This part closes the outer end of a sliding stabiliser beam and carries a leg that the user swings half a turn, from upright to down, and locks there. The beam is stainless box tube, 13 wide, 19 high, 0.8 mm wall. Measured from the beam's centre, a 3 mm ram rod arrives 2.7 mm up. It ends 1.2 mm inside the beam's end and has a 2 mm neck centred 3.5 mm inside, with a 2.2 mm hole in each beam wall level with it. Two hoses must pass through the beam's lower half and leave it downward, by a slot in its floor that is 9.2 mm wide and runs 14 mm in from the beam's end.

The leg is an 8 mm round with flats 7 mm apart. It turns on a shoulder screw with 4 mm of M3 thread, 4.5 mm below centre. Its M3 locking screw sits 7.5 mm from the pivot and can stand 3 mm out of the flat. The ram pushes with 113 N, and the foot pushes up with as much. Yearly need: 600.

Brass suits a part that is milled all over, tapped, and then silver-soldered into stainless tube. A 7 mm long spigot fills only the upper part of the beam, so the hoses pass beneath it. The foot's 113 N acts 11.5 mm out from the beam's end, 1.3 N m, which bends the spigot at about 7 MPa.

The rod drops into a 3.1 mm socket with a tapered mouth. M2 threads from both sides let set screws grip its neck through the beam's holes, so the ram can be taken out again.

Outside is a plate 8 mm thick with a blind M3 thread for the pivot. Two holes, 3 mm deep, lie 7.5 mm above and below it and take the locking screw's end with the leg up or down.

Two pads, 1.7 mm high, stand on the same side of the pivot. The leg's round flank meets one at each end of the half turn, which lines the screw up with its hole.

CAD program (CadQuery, mm):

```python
"""Leg carrier."""

import math
import cadquery as cq

PITCH = {1.6: 0.35, 2: 0.4, 2.5: 0.45, 3: 0.5, 4: 0.7}  # ISO metric coarse
POINT = 0.18  # height of a 140 degree drill point, in diameters
BEAM_W = 13
BEAM_H = 19
BEAM_T = 0.8
BEAM_RAM_Z = 2.7
PLUG_L = 7
ROD_SOCKET = 5.8
NECK_AT = 2.3
CARRIER_T, SWIVEL_Z, CAP_FLAT = 8, -4.5, 3.5
LOCK_R, LOCK_DEPTH = 7.5, 3  # the screw that locks a front leg up or down
TUBE_D = 8
SLIM_ROD = 3


def block(x0, x1, y0, y1, z0, z1):
    return cq.Workplane("XY", origin=(x0, y0, z0)).box(x1 - x0, y1 - y0, z1 - z0, centered=False)


def tap(at, m, depth, under=2):
    """A blind tapped hole: thread to depth, the tap drill so many pitches further."""
    core, end = m - PITCH[m], depth + under * PITCH[m]
    return (
        cq.Workplane("XY", origin=at)
        .polyline([
            (0, 0), (m / 2, 0), (m / 2, -depth), (core / 2, -depth),
            (core / 2, -end), (0, -end - POINT * core),
        ])
        .close()
        .revolve(360, (0, 0), (0, 1))
    )


def lead_in(at, d, mouth):
    """A 60 degree cone at the mouth of a bore."""
    depth = (mouth - d) / 2 / math.tan(math.radians(30))
    return (
        cq.Workplane("XY", origin=at)
        .polyline([(0, 0), (mouth / 2, 0), (d / 2, depth), (0, depth)])
        .close()
        .revolve(360, (0, 0), (0, 1))
    )


NECK_Y, PLUG_HALF = ROD_SOCKET - PLUG_L - NECK_AT, BEAM_W / 2 - BEAM_T - 0.05


def beam_plug():
    """The spigot that is soldered into the ram's half of a beam."""
    top = BEAM_H / 2 - BEAM_T - 0.05
    return block(-PLUG_HALF, PLUG_HALF, -PLUG_L, 0, -1.5, top).edges("|Y").fillet(1)


pad = 1.7
stop = math.sqrt((TUBE_D / 2) ** 2 - (CAP_FLAT - pad) ** 2)

carrier = (
    block(-7, 7, 0, CARRIER_T, SWIVEL_Z - 10.5, BEAM_H / 2)
    .edges("|Y").fillet(1)
    .union(beam_plug())
)
for z0, z1 in ((6.5, 9.5), (-9.5, -6.5)):  # stop pads for the leg, up and down
    carrier = carrier.union(block(stop, 7, CARRIER_T, CARRIER_T + pad, SWIVEL_Z + z0, SWIVEL_Z + z1))

rod_mouth = (0, -PLUG_L, BEAM_RAM_Z)
rod_bore = cq.Workplane("XZ", origin=rod_mouth).circle((SLIM_ROD + 0.1) / 2).extrude(-ROD_SOCKET)
neck_screws = (
    cq.Workplane("YZ", origin=(-PLUG_HALF, NECK_Y, BEAM_RAM_Z))
    .circle(2 / 2)
    .extrude(2 * PLUG_HALF)
)
lock_holes = (
    cq.Workplane("XZ", origin=(0, CARRIER_T, SWIVEL_Z))
    .pushPoints([(0, LOCK_R), (0, -LOCK_R)])
    .circle(3.1 / 2)
    .extrude(LOCK_DEPTH)
)

result = (
    carrier
    .cut(rod_bore)
    .cut(lead_in(rod_mouth, SLIM_ROD + 0.1, SLIM_ROD + 1.4))
    .cut(neck_screws)
    .cut(tap((0, CARRIER_T, SWIVEL_Z), 3, 5))
    .cut(lock_holes)
)
```
